- Keeps a folded lazy-tong riveter shut in the toolbox; opened and closed with a thumb.
- Datum: the pivot bolt, shank 4.95 mm, at the lower face of a lever plate. Heights are measured down from that face.
- Room at the pivot: 2.5 mm between plate and bolt head, of which a wave washer takes 0.7 mm. The washer's friction holds the clip where it is put.
- Catch: a round post 10 mm across, 24.3 mm from the pivot when the tool is folded. It reaches 5.1 mm down, where a bolt head begins.
- Other bolt heads: 8 mm across flats, 12.1 and 36.4 mm from the pivot on the same line, reaching 0.4 mm down.
- Must not come loose when carried.
- 10,000 a year.

A single bent wire can be pivot, arm and spring at once. I use 1.8 mm spring steel, which with the wave washer fills the 2.5 mm at the pivot, and blacken it.

One end is wound 290 degrees into an eye with a 5.4 mm opening, so it turns freely on the bolt. The other end is a wide hook with an outward kink. As the clip swings shut, the kink passes 27.3 mm from the pivot, while the post's far side is at 29.3 mm. The wire has to spring out by 2 mm and then snaps in behind the post. The flared tail leads it on and gives the thumb a hold.

The hook reaches as far as the outer bolt head, so the arm is cranked down by 1.4 mm. It then passes 1 mm below that head and stays above the head on the post.

CAD program (CadQuery, mm):

```python
"""Clip. The eye lies round the origin and the neck along x; the leg is cranked down to pass under the bolt heads.
z = 0 is the middle of the eye's wire, 0.9 mm below the lever plate's lower face; z points up."""

from math import cos, radians, sin
import cadquery as cq

CLIP_WIRE, CLIP_LEG, HOOK_R, HOOK_WRAP, HOOK_BACK, FLARE_R, FLARE, CLIP_TAIL = 1.8, 24, 8, 160, 2.5, 3.6, 90, 4.5
EYE_R, EYE_WRAP, CLIP_NECK, KNEE, CRANK_AT, CRANK_R, CRANK, CRANK_L = 3.6, 290, 4.5, 45, 3.6, 4, 15, 4.5


def sind(a): return sin(radians(a))


def cosd(a): return cos(radians(a))


def turn(a, b, angle):
    """Turn the unit vector a towards b, which is square to it."""
    return a * cosd(angle) + b * sind(angle)


# a number is a straight length, a tuple is a bend: roll, angle, radius
CLIP_PATH = [(0, EYE_WRAP, EYE_R), CLIP_NECK, (0, KNEE, CRANK_R), CRANK_AT, (-90, CRANK, CRANK_R), CRANK_L,
             (180, CRANK, CRANK_R), CLIP_LEG - CRANK_AT - 2 * CRANK_R * sind(CRANK) - CRANK_L * cosd(CRANK),
             (-90, HOOK_WRAP, HOOK_R), HOOK_BACK, (180, FLARE, FLARE_R), CLIP_TAIL]
CLIP_HEADING = cq.Vector(cosd(EYE_WRAP), -sind(EYE_WRAP), 0)
CLIP_TOWARD = cq.Vector(sind(EYE_WRAP), cosd(EYE_WRAP), 0)

start = CLIP_TOWARD * -EYE_R
at, heading, toward = start, CLIP_HEADING, CLIP_TOWARD
edges = []
for move in CLIP_PATH:
    if isinstance(move, tuple):
        roll, angle, radius = move
        toward = turn(toward, heading.cross(toward), roll)
        back = heading * -1
        centre = at + toward * radius
        middle = centre - turn(toward, back, angle / 2) * radius
        end = centre - turn(toward, back, angle) * radius
        edges.append(cq.Edge.makeThreePointArc(at, middle, end))
        heading, toward = turn(heading, toward, angle), turn(toward, back, angle)
    else:
        end = at + heading * move
        edges.append(cq.Edge.makeLine(at, end))
    at = end

result = (
    cq.Workplane(cq.Plane(origin=start, normal=CLIP_HEADING))
    .circle(CLIP_WIRE / 2)
    .sweep(cq.Wire.assembleEdges(edges), transition="transformed")
)
```
